- Carrier for one magnet block in a wire saw. A graphite strip, 220 x 220 x 50 mm, is glued on top, and the 220 x 220 x 150 mm block on the strip.
- Datum: middle of the table's seat floor; x across, y to the rear, z up.
- One side of the seat is a fixed undercut at 60° to the floor, 14 mm high, from x = -118 at the floor to x = -110 at its top. On the other side a loose wedge presses on a matching bevel.
- A stop stands at y = 110. A latch, 24 mm wide and 18 mm high, closes the front at y = -110, x = 0.
- The strip's underside lies at z = 25.
- The loaded plate is pushed in from a trolley over level skids, and later drawn out and lifted.
- Load: 59 kg plus the wire's push, at worst all on one plate: 59 x 9.81 + 2 x 44 x 40 x sin 5° = 890 N.
- Always wet with coolant and abrasive sludge.
- Two seats, mirror images; 80 plates a year.

**Material and process.** The plate lives in coolant and must hold a glued block level, so it is milled from 420 stainless steel and ground.

**Section.** It is 25 mm high. The lower 14 mm flare at 60° on both sides, from 220 to 234 mm wide, so the fixed undercut holds one side and the wedge the other. The lowest 2 mm of each flank are upright. Without them the bevel would end in a thin edge, which sliding over the skids would dent, and which would reach into the corner of the seat.

**Length.** At 220 mm it fills the space between stop and latch and carries the whole strip.

**Symmetry.** Left and right, front and back are alike. One design therefore fits both mirrored seats, whichever end goes in first.

**Handling.** Each end has two M10 threads, 18 mm deep and 70 mm either side of the middle. They take eye bolts or a draw handle, and the latch in the middle leaves them free.

The part in build123d (millimetres):

```python
"""Work plate."""

import math
from build123d import *

SIDES = (-1, 1)  # left, right
PLATE_H = 25
DOVETAIL_ANGLE = 60
DOVETAIL_H = 14
DOVETAIL_W = DOVETAIL_H / math.tan(math.radians(DOVETAIL_ANGLE))
WORK = 220
G14 = 13.16
G18 = 9.73
COARSE = {3: 0.5, 4: 0.7, 5: 0.8, 6: 1, 8: 1.25, 10: 1.5, 12: 1.75, 16: 2, 20: 2.5, 30: 3.5, G18: 0.907, G14: 1.337}
CUT = Mode.SUBTRACT
PLANES = {"x": Plane.YZ, "y": Plane.XZ, "z": Plane.XY}
WAYS = {"x": Vector(1, 0, 0), "y": Vector(0, 1, 0), "z": Vector(0, 0, 1)}


def both(places):
    return [(s * u, v) for s in SIDES for u, v in places]


def boss(d, start, end, at=((0, 0),), axis="z", mode=Mode.ADD):
    with Locations(*[Pos(WAYS[axis] * (start + end) / 2) * PLANES[axis].location * Pos(u, v) for u, v in at]):
        Cylinder(d / 2, abs(end - start), mode=mode)


def drill(d, start, end, at=((0, 0),), axis="z"):
    boss(d, start, end, at, axis, CUT)


def core_size(d, pitch=None):
    return round(d - (pitch or COARSE[d]), 1)


def tap(d, mouth, end, at=((0, 0),), axis="z"):
    """A blind thread, with its core hole three pitches deeper."""
    drill(core_size(d), mouth, end + math.copysign(3 * COARSE[d], end - mouth), at, axis)
    drill(d, mouth, end, at, axis)


def prism(sketch, start, end, axis="z", mode=Mode.ADD):
    extrude(Pos(WAYS[axis] * min(start, end)) * PLANES[axis].location * sketch, amount=abs(end - start), dir=WAYS[axis], mode=mode)


def outline(*corners):
    """A polygon; a third number rounds that corner."""
    points = [c[:2] for c in corners]
    if sum(a[0] * b[1] - b[0] * a[1] for a, b in zip(points, points[1:] + points[:1])) < 0:
        points.reverse()
    with BuildSketch() as sketch:
        Polygon(*points, align=None)
        for u, v, radius in (c for c in corners if len(c) == 3):
            fillet(sketch.vertices().sort_by_distance((u, v, 0))[0], radius)
    return sketch.sketch


def symmetric(*right_half):
    return [*right_half, *[(-c[0], *c[1:]) for c in reversed(right_half)]]


land = 2
toe = WORK / 2 + DOVETAIL_W * (1 - land / DOVETAIL_H)
with BuildPart() as plate:
    prism(outline(*symmetric((toe, 0), (toe, land), (WORK / 2, DOVETAIL_H), (WORK / 2, PLATE_H))), -WORK / 2, WORK / 2, "y")
    for s in SIDES:  # for eye bolts and a draw handle
        tap(10, s * WORK / 2, s * (WORK / 2 - 18), both([(70, PLATE_H / 2)]), "y")

result = plate.part
```
